The gear case beside a robot vacuum's right wheel is open on its outer side and needs closing. Origin: wheel axis in the plane of the case's rim; y forward, z up, depths inward, mm.

- The rim is 1.6 wide. Its opening wraps circles of radius 18.2 at (0,0), 15.7 at (20.7,−4.4) and (37.6,1.9), and 4.7 at (55.5,±8).
- Screw bosses for 2.2 mm screws: (19.5,16.6), (47.5,−12.8), (−21,0).
- Two 2 mm gear pins, at (37.6,1.9) and (20.7,−4.4), stand 2 mm out of the rim. They need support here; the second carries up to 42 N.
- The gear on the first pin ends 4.3 deep and must not wander outward. The second ends 0.3 deep.
- The wheel's gear ends 0.3 deep. Its hollow axle, bore 5.7, has 0.2 play in its bearing and should not tilt.
- Grease inside, dust outside.
- 300,000 a year.

Without a lid that holds them, the gear pins would be cantilevers, so this is a bearing plate as much as a cover. I mould it in glass-filled nylon, 1.8 mm thick, with 2.05 mm holes that slip over the pins. The lead-ins of hole and pin leave 1.4 mm in contact. Even if the second pin's whole 42 N came here, the hole would bear 42 / (2 × 1.4) = 15 MPa.

A boss 4.8 mm across reaches 4.2 mm down the first pin and lets that gear move only 0.1 mm outward. The second gear needs no boss, as the plate itself is 0.3 mm away.

On the wheel axis a 5.45 mm plug enters the hollow axle by 2.7 mm and limits its tilt. Its tip is chamfered so that it finds the bore. A blind hole from outside keeps the plug from sinking, and leaves it closed against dust. The edge follows the case's rim, and three screws hold the plate down.

CAD program (FreeCAD, mm):

```python
"""Right gear lid. x points outward from the robot's middle, z up from the floor: the case's rim lies at x = 140.8, the wheel's axis at y = 0, z = 36."""

import math
import FreeCAD as App
import Part
from FreeCAD import Vector

X = Vector(1, 0, 0)


def step(start, length, angle):
    return start[0] + length * math.cos(math.radians(angle)), start[1] + length * math.sin(math.radians(angle))


def heading(a, b):
    return math.degrees(math.atan2(b[1] - a[1], b[0] - a[0]))


def apex(a, from_a, b, from_b):
    """The place at given distances from two others, left of the line from a to b."""
    span = math.dist(a, b)
    return step(a, from_a, heading(a, b) + math.degrees(math.acos((from_a**2 + span**2 - from_b**2) / (2 * from_a * span))))


SMALL_CLEAR = 2.4
SMALL_BOSS = 4.8
LEAD_IN = 0.3  # chamfer of pins, bores and seats
FINE, COARSE, PINION, SPUR, WHEEL_W, PINION_W, PIN_D = 0.6, 0.7, 12, 48, 3, 4.4, 2
SHIFT = 0.3
FINE_SPAN, COARSE_SPAN = FINE * (PINION + SPUR) / 2, COARSE * ((PINION + SPUR) / 2 + SHIFT)
MOTOR_SCREW = 8
WHEEL_D = 72
AXLE = (0, WHEEL_D / 2)
ARM_L = 55.5
ARM_PIVOT = (ARM_L, AXLE[1])
SECOND_AT = step(AXLE, COARSE_SPAN, -12)
FIRST_AT = apex(SECOND_AT, FINE_SPAN, ARM_PIVOT, FINE_SPAN)
CASE_X, CASE_T, CASE_LID, GEAR_PLAY = 127, 1.8, 140.8, 0.3
THRUST_PLAY = 0.1  # on the bosses that keep overlapping gears' faces apart
FIRST_X = CASE_X + CASE_T + GEAR_PLAY
CASE_SCREWS = [(19.5, 52.6), (47.5, 23.2), (-21, 36)]


def rod(d, at, x0, x1):
    """A cylinder along x, from x0 up to x1, at a place (y, z)."""
    return Part.makeCylinder(d / 2, x1 - x0, Vector(x0, *at), X)


def band(*rounds, x=0, grow=0):
    """The outline of a band drawn round circles (place, radius), which are listed counter-clockwise."""
    rounds = [(at, r + grow) for at, r in rounds]
    sides = [heading(a, b) - math.degrees(math.acos((p - q) / math.dist(a, b))) for (a, p), (b, q) in zip(rounds, rounds[1:] + rounds[:1])]
    arcs = []
    for (at, r), start, end in zip(rounds, sides[-1:] + sides[:-1], sides):
        middle = start + (end - start) % 360 / 2
        arcs.append([Vector(x, *step(at, r, angle)) for angle in (start, middle, end)])
    edges = []
    for arc, following in zip(arcs, arcs[1:] + arcs[:1]):
        edges.append(Part.Arc(*arc).toShape())
        edges.append(Part.LineSegment(arc[2], following[0]).toShape())
    return Part.Face(Part.Wire(edges))


def lead_in(at, d, mouth, size=LEAD_IN):
    """Chamfers the mouth of a bore that runs from there along x."""
    return Part.makeCone(d / 2 + size, d / 2 - 0.2, size + 0.2, Vector(mouth, *at), X)


def motor_screws(at, turned=90, r=MOTOR_SCREW):
    return [step(at, r, turned), step(at, r, turned + 180)]


def case_outline(x, grow=0):
    above, below = motor_screws(ARM_PIVOT)
    return band((AXLE, 18.1), (SECOND_AT, 15.6), (below, 4.6), (above, 4.6), (FIRST_AT, 15.6), x=x, grow=grow)


def make_right_gear_lid():
    outside = CASE_LID + CASE_T
    first_end = FIRST_X + WHEEL_W + PINION_W + THRUST_PLAY

    lid = case_outline(CASE_LID, 1.65).extrude(Vector(CASE_T, 0, 0))
    bosses = [rod(SMALL_BOSS, at, CASE_LID, outside) for at in CASE_SCREWS]
    bosses.append(rod(4.8, FIRST_AT, first_end, CASE_LID))
    bosses.append(rod(5.45, AXLE, CASE_LID - 2.7, CASE_LID))
    bosses.append(Part.makeCone(5.45 / 2 - 0.3, 5.45 / 2, 0.3, Vector(CASE_LID - 3, *AXLE), X))
    lid = lid.multiFuse(bosses).removeSplitter()

    bores = [rod(2.4, AXLE, CASE_LID - 1.5, outside)]
    bores += [rod(PIN_D + 0.05, at, CASE_X, outside) for at in (FIRST_AT, SECOND_AT)]
    bores.append(lead_in(FIRST_AT, PIN_D + 0.05, first_end))
    bores.append(lead_in(SECOND_AT, PIN_D + 0.05, CASE_LID))
    bores += [rod(SMALL_CLEAR, at, CASE_LID, outside) for at in CASE_SCREWS]
    for bore in bores:
        lid = lid.cut(bore)
    return lid.removeSplitter()


result = make_right_gear_lid()
Part.show(result)
```
